The rover's panoramic camera needs a fixed mark in its view, so that users can check colour and aim. Design that mark.

It stands on the front wall. Take the origin on the wall's outer face, midway between two 3.4 mm holes that lie 7 mm apart, one above the other; screws come through them from inside. The wall's side edge is 4 mm outboard of this line, and nothing may stand out past it. The camera's axis is 113.5 mm inboard and 20 mm ahead of the wall, and its head spans heights from -1.5 to +20.5 mm. Show it a flat patch at least 12 mm square, in one lasting colour. You have 35 mm ahead, and heights from -30 to +20 mm. It carries no load beyond a careless hand. Four a year, used indoors over dry sand.

The camera looks across the rover, so the mark is a plate standing on edge, with its broad side turned inboard. It is 8 mm thick, centred on the screw line, which brings its outer side just flush with the wall's edge.

The thickness comes from the screws. M3 threads run 7.5 mm into the plate's root edge, and 8 mm leaves 2.5 mm of metal on each side of them. The root is 18 mm high, to take both.

Ahead of the root the plate drops to a head about 25 mm high that ends 29 mm from the wall, inside the 35 mm allowed. This gives more than the 12 mm square patch. The inner corner under the root has a 6 mm radius and the outer corners 3 mm, so one cutter can follow the whole outline.

It is milled from 6061 and anodised gold, a colour that is part of the surface and won't flake.

The model, in build123d:

```python
"""Camera target.  From the brief's origin, x runs ahead of the wall, y up and z outboard."""

from dataclasses import dataclass
from build123d import *

PLUS_X = (1, 0, 0)
BELOW = (Align.CENTER, Align.CENTER, Align.MAX)
PITCH = {2: 0.4, 2.5: 0.45, 3: 0.5, 4: 0.7}  # ISO metric coarse
RUN_OUT = 3  # pitches of core hole under a blind thread


@dataclass(frozen=True)
class Holes:
    """Like holes: their mouths, the way the drill goes, diameter and depth; "plain", "tap" or "ream"; a counterbore or countersink."""

    at: list
    way: tuple
    d: float
    depth: float
    kind: str = "plain"
    through: bool = True
    counterbore: tuple = None
    countersink: float = None

    def places(self, lift=0):
        return [Plane(Vector(p) - Vector(self.way) * lift, z_dir=-Vector(self.way)).location for p in self.at]


def tapped(at, way, m, depth, through=False):
    return Holes(at, way, m, depth, "tap", through)


def cut(*sets):
    """Takes the holes out of the part being built."""
    for h in sets:
        with Locations(*h.places()):
            if h.kind == "tap" and not h.through:
                Cylinder((h.d - PITCH[h.d]) / 2, h.depth + RUN_OUT * PITCH[h.d], align=BELOW, mode=Mode.SUBTRACT)
            Cylinder(h.d / 2, h.depth, align=BELOW, mode=Mode.SUBTRACT)
            if h.counterbore:
                Cylinder(h.counterbore[0] / 2, h.counterbore[1], align=BELOW, mode=Mode.SUBTRACT)
            if h.countersink:
                Cone(h.d / 2, h.countersink / 2, (h.countersink - h.d) / 2, align=BELOW, mode=Mode.SUBTRACT)


BOOM_T = 8
BOOM_CORNER = 3
TARGET_SCREW = 3.5
TARGET_THROAT = 6
TARGET_OUTLINE = [(0, -7.5), (13, -6), (21, -16), (28, -16), (29, 9), (0, 10.5)]
TARGET_WALL_HOLES = tapped([(0, s * TARGET_SCREW, 0) for s in (-1, 1)], PLUS_X, 3, 7.5)


def nearest(shapes, *points):
    return [shapes.sort_by_distance(p)[0] for p in points]


def target_outline():
    with BuildSketch() as outline:
        Polygon(*TARGET_OUTLINE, align=None)
        fillet(nearest(outline.vertices(), TARGET_OUTLINE[1]), TARGET_THROAT)
        fillet(nearest(outline.vertices(), *TARGET_OUTLINE[2:5]), BOOM_CORNER)
    return outline.sketch


with BuildPart() as target:
    extrude(target_outline(), amount=BOOM_T / 2, both=True)
    cut(TARGET_WALL_HOLES)

result = target.part
```
